- Three of these hold a panel meter to its panel, so 90,000 a year.
- Each is fixed for good in the meter's ABS flange, 2.3 mm thick, whose edge passes 3.1 mm from the axis of one of them. Datum: the flange's back face.
- The panel's front face lies 0.5 mm behind the datum and must bear on metal there. Panels are up to 6 mm thick, with 3.2 mm holes.
- A washer of 0.8 mm and a #4-40 nut, 2.4 mm high, go on behind.
- The nut is tightened to 0.3 N m, about half of which reaches the stud through the thread. It must neither turn nor pull out.
- Indoor air, -20 to 60 °C.

Tightening is what could tear this stud loose, so the clamp should stay in steel and only the torque should reach the plastic. A tapered land 0.5 mm high, 4.4 mm across at its top, carries the panel directly.

The flange is moulded round the rest. A collar 5.2 mm across has 28 teeth, 0.18 mm deep and 0.5 mm high: 150 N mm / 2.51 mm over 2.5 mm² is 24 MPa on the ABS. Below it a 3.4 mm neck, then a 4.2 mm spigot, lock the stud against a pull.

The stud near the flange's edge sets the collar's width. A 5.8 mm collar with the same teeth puts only 21 MPa on the ABS, but leaves 0.2 mm of it there, too thin to mould soundly or to back the teeth; 5.2 mm leaves 0.5 mm. The land's foot is 4.6 mm across, to stay within the roots of the teeth at 4.84 mm.

The thread ends 12.7 mm past the panel's front face; panel, washer and nut need 9.2 mm. At 90,000 a year I cold-head it from C10C steel wire, roll neck, teeth and thread, and plate it with zinc.

The model, in FreeCAD:

```python
"""Mounting stud."""

from math import cos, radians, sin

import FreeCAD as App
import Part
from FreeCAD import Vector

RIM_Z = 5.7
RIM_WALL = 1
FLANGE_Z, FLANGE_TOP = RIM_Z + RIM_WALL, 9
STUD_L = 13.2
STUD_D, STUD_PITCH, STUD_TIP = 2.84, 25.4 / 40, 0.45
COLLAR_D, COLLAR_H, TEETH, TOOTH_DEPTH = 5.2, 0.5, 28, 0.18  # leaves 0.5 of ABS at the flange's edge
LAND_D, LAND_TOP_D, LAND_H = 4.6, 4.4, 0.5
SPIGOT_D, SPIGOT_L = 4.2, FLANGE_TOP - FLANGE_Z  # moulded into the flange
NECK_D, NECK_L = 3.4, 1.2  # holds it against a pull


def polar(radius, angle):
    return Vector(radius * cos(radians(angle)), radius * sin(radians(angle)), 0)


def blank_d(thread_d, pitch):
    """The shank on which a thread is rolled."""
    return thread_d - 0.65 * pitch


shank_r = blank_d(STUD_D, STUD_PITCH) / 2

points = [polar(COLLAR_D / 2 - TOOTH_DEPTH * (n % 2), 180 * n / TEETH) for n in range(2 * TEETH)]
collar = Part.Face(Part.makePolygon(points + points[:1])).extrude(Vector(0, 0, -COLLAR_H))

profile = [
    Vector(x, 0, z)
    for x, z in [
        (0, -SPIGOT_L),
        (SPIGOT_D / 2, -SPIGOT_L),
        (SPIGOT_D / 2, -NECK_L),
        (NECK_D / 2, -NECK_L),
        (NECK_D / 2, 0),
        (LAND_D / 2, 0),
        (LAND_TOP_D / 2, LAND_H),
        (shank_r, LAND_H),
        (shank_r, LAND_H + STUD_PITCH),
        (STUD_D / 2, LAND_H + STUD_PITCH),
        (STUD_D / 2, STUD_L - STUD_TIP),
        (STUD_D / 2 - STUD_TIP, STUD_L),
        (0, STUD_L),
    ]
]
stud = Part.Face(Part.makePolygon(profile + profile[:1])).revolve(Vector(0, 0, 0), Vector(0, 0, 1), 360)
stud = stud.fuse(collar).removeSplitter()

result = stud
Part.show(result)
```
